This is the front wall of a welding gantry's left box leg. The datum is the middle of its bottom edge, with x pointing outward. The leg's outer wall has its outside face at x = 190 and is 2,205 mm high. The inner wall's outside face is at x = −190 up to 1,875 mm; from there the leg widens at 45° to x = −520 under the beam. Inside, three level diaphragms, 8 mm thick with their undersides at heights 230, 1,000 and 1,845, are welded to the wall's back. A shelf with a full wire drum, 320 kg centred 295 mm ahead, hangs on M10 screws at x = ±140, heights 40 and 140; each upper screw pulls with about 3.2 kN. A light wire-feeder bracket uses M8 screws at x = ±70, heights 1,015 and 1,105. Wire and cable enter through a 25 mm grommet hole at x = 0, height 1,650. Thirty are needed yearly.

I make the wall as one flat plate, including the widening at the top. A separate corner piece would put a weld across the face just where leg and beam pass their bending moment to each other. The plate covers the full 380 mm width, so the side walls butt against its back and are welded along their edges.

S355 at 10 mm gives the M10 screws one diameter of thread, so no nuts are needed inside the closed leg. The shelf screws sit only 50 mm from the leg's outside faces, so their pull goes into the side walls with little bending of the plate. The middle diaphragm's top is only 3 mm below the lower M8 holes, and a bead on it would run into their threads; that diaphragm must be welded to this wall from below only.

Laser cutting gives the outline, the core holes for the threads and the grommet hole in one setup. Two upright slots, 225 × 115 mm and 115 × 85 mm, are cut near the head.

The part in CadQuery (millimetres):

```python
"""Pierced leg front."""

import cadquery as cq


def grid(us, vs):
    return [(u, v) for u in us for v in vs]


FOOT_Z = 400
FOOT_H = 530
LEG_W = 380
LEG_T = 10
LEG_FLANGE_T = 20
LEG_HEAD_T = 25
KNEE = 330
BEAM_Z = 3200
LEG_Z = FOOT_Z + FOOT_H + 2 * LEG_FLANGE_T
LEG_H = BEAM_Z - LEG_HEAD_T - LEG_Z
HEAD_SLOTS = [((35, LEG_H - 175), 225, 115), ((-200, LEG_H - 125), 115, 85)]
SHELF_BOLTS = grid((-140, 140), (1010, 1110))
STRUT_Z = 2030
STRUT_BOLTS = grid((-70, 70), (STRUT_Z - 45, STRUT_Z + 45))
WIRE_HOLE_Z = 2620
GROMMET_HOLE = 25


LEG_FACE = [(LEG_W / 2, 0), (LEG_W / 2, LEG_H), (-LEG_W / 2 - KNEE, LEG_H), (-LEG_W / 2, LEG_H - KNEE), (-LEG_W / 2, 0)]


def make_leg_front():
    return (
        cq.Workplane("XY")
        .polyline(LEG_FACE)
        .close()
        .pushPoints([(x, z - LEG_Z) for x, z in SHELF_BOLTS])
        .circle(10 / 2)
        .pushPoints([(x, z - LEG_Z) for x, z in STRUT_BOLTS])
        .circle(8 / 2)
        .pushPoints([(0, WIRE_HOLE_Z - LEG_Z)])
        .circle(GROMMET_HOLE / 2)
        .extrude(LEG_T / 2, both=True)
    )


result = make_leg_front()
for spot, long, wide in HEAD_SLOTS:
    slot = cq.Workplane("XY").center(*spot).slot2D(long, wide, 90).extrude(LEG_T, both=True)
    result = result.cut(slot)
```
